A welding conduit 21 mm thick passes a robot's elbow and must stay clear of the moving lower arm. The post carries its clip.
- It stands on a flat, 1.5 mm sheet cover. Behind a 6.5 mm hole in the cover, the aluminium housing has an M5 thread 13 mm deep.
- The clip has a 5.3 mm hole and seats 106 mm from the cover's face.
- The conduit's centre runs 119 mm from the cover and may drag sideways with 50 N.
- The post must not work loose as the robot moves.
- One per robot, 400 a year.

One long M5 screw can hold clip, post and cover together, so the post needs no thread of its own. It is a piece of 6061-T6 tube sawn to length, faced to 106 mm, chamfered 0.5 mm at both ends and powder-coated.

The 6 mm bore passes the screw. The joint at the cover is the place to check. The drag gives 50 N × 0.119 m = 6 N m there, and only the screw's preload keeps the face shut. With about 7 kN in an M5 and a seat from 6.5 to 13 mm across, the joint starts to open at about 14 N m. A 14 mm tube with a 4 mm wall therefore holds twice the drag. Bending stress in the tube is only 6,000 / 260 = 23 MPa.

The model, in CadQuery:

```python
"""Clip post."""

import cadquery as cq

LEAD_IN = 0.5
POST_LENGTH = 106
POST_D, POST_WALL = 14, 4
POST_PROFILE = [(POST_D / 2 - inset, z) for inset, z in ((POST_WALL, 0), (LEAD_IN, 0), (0, LEAD_IN), (0, POST_LENGTH - LEAD_IN), (LEAD_IN, POST_LENGTH), (POST_WALL, POST_LENGTH))]

post = cq.Workplane("XZ").polyline(POST_PROFILE).close().revolve(360, (0, 0), (0, 1))

result = post
```
